A chromed steel rod, 19.05 mm across, slides up to 8.89 mm at 500 mm/s through the aluminium end cap of an air cylinder. It needs a guide there.

The cap has a 26.0 H7 bore that ends at a shoulder, which is the datum. The bore is 5.25 mm deep, and the piston comes as close as 5.75 mm to the shoulder. Beyond the shoulder lies the open groove of the rod seal, 23.8 mm across, which your part has to close. Nothing else will hold it in place.

The worst side load is 292 N. Grease is put in once, for life; the temperature runs from -10 to +80 °C. We build 2,000 cylinders a year, with one guide in each.

With only the bore to hold it, the guide is a plain press-fit ring. Its outside is 26.07 h7, so it is 0.028 to 0.070 mm tight in the H7 bore. Aluminium grows more than bronze, but at 80 °C that costs only about 0.01 mm of the grip.

Phosphor bronze runs well on greased chrome. Outside and bore are turned from tube in one chucking, so they are concentric.

The bore is made 19.15 mm; pressing in closes it a little and leaves 0.05 mm of play on the rod, or slightly more. The length is 5.6 mm, which stops 0.15 mm short of the piston. After the 0.3 mm chamfers 5.0 mm is left to bear, so the load makes 292 / (19.05 × 5.0) = 3.1 MPa, which is light for bronze. The flat end face closes the seal's groove.

The part in CadQuery (millimetres):

```python
"""Rod bush."""

import cadquery as cq

EDGE = 0.3  # broken edges, and lead-ins at 45 degrees
BUSH_SEAT_D = 26.0
BUSH_OD = BUSH_SEAT_D + 0.07  # press fit
BUSH_ID = 19.15  # pressing it in and the rod's chrome leave 0.05 of play
BUSH_L = 5.6  # all that the head has room for: it ends 0.15 short of the piston

result = (
    cq.Workplane("XY")
    .circle(BUSH_OD / 2)
    .circle(BUSH_ID / 2)
    .extrude(BUSH_L)
    .edges("%CIRCLE")
    .chamfer(EDGE)
)
```
